- One of two side members of a care bed's upper frame. Datum: the seat's middle, head positive.
- Head end: butts on a corner post at +996. Foot end: open at –990, where a 20 x 55 mm spigot slides 140 mm in with 3 mm of play to each side. An M8 hand screw clamps it from below, 50 mm from the mouth.
- Cross members join the inner face at ±944, and a 216 mm long plate at the middle. Brackets sit below at –592 and outside at –842.
- Top: deck buffers with M8 x 20 studs at –823, –417, +443 and +797.
- Side rail: 22 mm threaded bosses pass through at mid-height, at –222.5, –152.5, +722.5 and +792.5.
- Underside: cable clips on 3.5 mm tapping screws at –780, –500, –220, +250, +540 and +800.
- Worst load: 3.9 kN down on one buffer.
- 600 a year, left and right.

The spigot settles the inside: 20 mm plus 3 mm a side makes 26, and 55 mm needs a little more in height. A 30 x 60 x 2 precision tube gives 26 x 56.

The worst place is the buffer at +443, between the seat plate and the end cross member. As a simple beam it sees 3.9 kN x 335 x 501 / 836 = 783 Nm. With the buffer's hole taken out of the top wall that is about 190 MPa, and S355 leaves a good margin.

The tube is sawn square to 1,986 mm and drilled. The boss holes are 22.25 mm and go through both walls, so each boss can be welded at both faces. The 10.5 mm holes under the weld nuts and the 2.8 mm clip pilots go through one wall only. All holes lie on the centre lines, so one piece serves both sides.

The part in CadQuery (millimetres):

```python
"""Frame tube."""

import cadquery as cq

FOOT, HEAD = -1220, 1020  # outer faces of the boards
BOARD_T = 18
POST = (40, 40, 6)
FRAME_TUBE = (30, 60, 2)
BOSS_D = 22
WELD_PLAY = 0.25
LUG_REACH = 40
WELD_NUT_HOLE = 10.5
POST_FOOT, FRAME_HEAD = FOOT + BOARD_T + POST[2], HEAD - BOARD_T - POST[2]
SEAT_END = 100
EXTENSION_L = 200
WELD_ROOM = 3
EXTENSION_FOOT = POST_FOOT + WELD_ROOM
FRAME_FOOT = EXTENSION_FOOT + EXTENSION_L + WELD_ROOM
KNOB_IN = 50
HINGE_Y = SEAT_END + LUG_REACH
BACK_SLATS = [HINGE_Y + 67 + 118 * k for k in range(7)]  # the first stays over 25 from the seat as it rises, the last from the corner posts
THIGH_SLATS = [-HINGE_Y - 45 - 116 * k for k in range(3)]
THIGH_L = 340
KNEE_Y = -HINGE_Y - THIGH_L
CALF_SLATS = [KNEE_Y - 67 - 92 * k for k in range(5)]
BUFFERS = (CALF_SLATS[3], THIGH_SLATS[-1], BACK_SLATS[2], BACK_SLATS[-2])
CLIP_PILOT = 2.8
BUNDLE_CLIPS, FOOT_CLIPS = (250, 540, 800), (-220, -500, -780)  # x, under the left side tube
UPRIGHT_PITCH = 135
UPRIGHTS = [-390 + UPRIGHT_PITCH * k for k in range(11)]  # the last stays within 60 of the headboard, with the rail's play; the latch folds down short of the corner post of a footboard that is plugged into the frame
RAIL_MOUNTS = [y + UPRIGHT_PITCH / 2 for y in (UPRIGHTS[1], UPRIGHTS[-3])]
RAIL_BOLT_PITCH = 70
SIDES = (-1, 1)


def tube(section, start, end, holes=(), below=(), above=()):
    """Rectangular tube; holes go right across, those below and above through one wall only; each is (x, diameter)."""
    wide, high, wall = section
    profile = cq.Workplane("YZ", origin=(start, 0, 0))
    bore = (
        profile.rect(wide - 2 * wall, high - 2 * wall)
        .extrude(end - start)
        .edges("|X")
        .fillet(wall)
    )
    stock = (
        profile.rect(wide, high)
        .extrude(end - start)
        .edges("|X")
        .fillet(2 * wall)
        .cut(bore)
    )
    for x, d in holes:
        stock = stock.cut(cq.Workplane("XZ").center(x, 0).circle(d / 2).extrude(wide, both=True))
    for depth, row in ((-high, below), (high, above)):
        for x, d in row:
            stock = stock.cut(cq.Workplane("XY").center(x, 0).circle(d / 2).extrude(depth))
    return stock


bosses = [(y + k * RAIL_BOLT_PITCH / 2, BOSS_D + WELD_PLAY) for y in RAIL_MOUNTS for k in SIDES]

result = tube(FRAME_TUBE, FRAME_FOOT, FRAME_HEAD, bosses,
            [(FRAME_FOOT + KNOB_IN, WELD_NUT_HOLE), *[(y, CLIP_PILOT) for y in BUNDLE_CLIPS + FOOT_CLIPS]], [(y, WELD_NUT_HOLE) for y in BUFFERS])
```
